An oil pipe on the front of a steering gear. x runs along the rack's axis, y rearwards, z up.
- From a valve port at (110.9, -22.5, 84.2), facing straight forwards, to a cylinder port at (321, -28.2, 25.4), facing forwards and 42° up.
- Both ports are M12 x 1, 13 mm deep, ending in a 118° drilled cone on which the pipe must seal. The nuts have 6.2 mm bores and bear on the pipe's end from behind.
- Keep clear of the housing: a 40 mm tube round the x axis up to x 291, 50 mm beyond, with four long ribs (front, back, top and bottom, up to 7 mm wide) reaching 25.5 mm from the axis, and a 46 mm boss at x 121 reaching y -44.
- Keep clear of a second 6 mm pipe, which comes down from the valve and runs along x at y -35, z 8 from about x 170 to 325.
- 100 bar, reversing with the steering.
- Road splash and salt.
- 100,000 a year, bent by machine.

The nuts' bore settles the outside at 6 mm. A 0.7 mm wall leaves a 4.6 mm bore, and the hoop stress at 100 bar is 38 MPa, which mild steel carries easily. Black paint protects it from salt.

Each end is formed into a convex flare, 8.6 mm across, that seats on the port's cone. No separate olive or washer is needed. The nuts must be slipped on before the second flare is made.

The route has five bends, all of 12 mm radius, so one bending tool makes the whole line. Straights at both ends let the nuts slide back and give the bender's clamp a hold.

From the valve the pipe runs forwards, turns back and down, and follows the rack tube with about 4 mm between them, almost 9 mm above the front rib and at least 6.7 mm from the second pipe. It then rises past the cylinder port and loops back, so that it enters along the port's own axis and the flare seats squarely.

CAD program (FreeCAD, mm):

```python
"""Short line."""

import math
import FreeCAD as App
import Part
from FreeCAD import Vector

TILT, PINION_X, PINION_Y = 15, 121, 15.5  # the valve's axis leans 15 degrees toward -x, and crosses the level z = 0 at this x and y
PORT_XS = (321, 492)
PORT_RS = (38, 40)
PORT_ANGLE = 42
FEED_H, GROOVE_PITCH = 74, 10
LINE_PORTS, LINE_FACE = [(12, FEED_H + GROOVE_PITCH), (-5, FEED_H - GROOVE_PITCH)], 38
LINE_D, LINE_WALL, BEND_R, FLARE_D = 6, 0.7, 12, 8.6
NUT_THREAD = 12
NUT_PITCH = 1
PORT_DEPTH = 13
POINT = math.tan(math.radians(31)) / 2  # depth of a 118 degree drill point for each mm of diameter
SEAT = PORT_DEPTH + (NUT_THREAD - NUT_PITCH - FLARE_D) * POINT  # depth at which the flare's rim lies
FLARE_T = 1.7
PINION_AXIS = App.Placement(Vector(PINION_X, PINION_Y, 0), App.Rotation(Vector(0, 1, 0), -TILT))
CYLINDER_PORTS = [
    App.Placement(Vector(x, 0, 0), App.Rotation(Vector(1, 0, 0), 90 - PORT_ANGLE))
    * App.Placement(Vector(0, 0, r), App.Rotation())
    for x, r in zip(PORT_XS, PORT_RS)
]
VALVE_PORTS = [App.Placement(Vector(u, -LINE_FACE, h), App.Rotation(Vector(1, 0, 0), 90)) for u, h in LINE_PORTS]


def under(place, depth):
    return place.multVec(Vector(0, 0, -depth))


LINE_ENDS = [(PINION_AXIS * valve, cylinder) for valve, cylinder in zip(VALVE_PORTS, CYLINDER_PORTS)]
SHORT_ROUTE = [
    under(LINE_ENDS[0][0], -20.5),
    Vector(101, -76.5, 80),
    Vector(200, -23, 14),
    Vector(279, -23, 14),
    under(LINE_ENDS[0][1], -88),
]


def bent_path(points, radius):
    """A wire through the points, with its corners rounded."""
    edges = []
    start = points[0]
    for before, corner, after in zip(points, points[1:], points[2:]):
        u = (before - corner).normalize()
        v = (after - corner).normalize()
        half = u.getAngle(v) / 2
        setback = radius / math.tan(half)
        middle = corner + (u + v).normalize() * (radius / math.sin(half) - radius)
        arc_start, arc_end = corner + u * setback, corner + v * setback
        edges.append(Part.LineSegment(start, arc_start).toShape())
        edges.append(Part.Arc(arc_start, middle, arc_end).toShape())
        start = arc_end
    edges.append(Part.LineSegment(start, points[-1]).toShape())
    return Part.Wire(edges)


def rod(ends, route, depth, diameter):
    """A solid round bar along the route, starting and ending at this depth in the ports."""
    points = [under(ends[0], depth), *route, under(ends[1], depth)]
    profile = Part.Wire(Part.makeCircle(diameter / 2, points[0], points[1] - points[0]))
    return bent_path(points, BEND_R).makePipeShell([profile], True, False)


ends = LINE_ENDS[0]
route = SHORT_ROUTE

bore = LINE_D - 2 * LINE_WALL
line = rod(ends, route, SEAT - FLARE_T, LINE_D)
flares = []
for end in ends:
    inward = end.Rotation.multVec(Vector(0, 0, -1))
    flares.append(Part.makeCylinder(FLARE_D / 2, FLARE_T, under(end, SEAT - FLARE_T), inward))
    flares.append(Part.makeCone(FLARE_D / 2, 0, FLARE_D * POINT, under(end, SEAT), inward))
line = line.multiFuse(flares)

# the bore runs out past the tips of the cones
line = line.cut(rod(ends, route, SEAT + FLARE_D, bore))

result = line
Part.show(result)
```
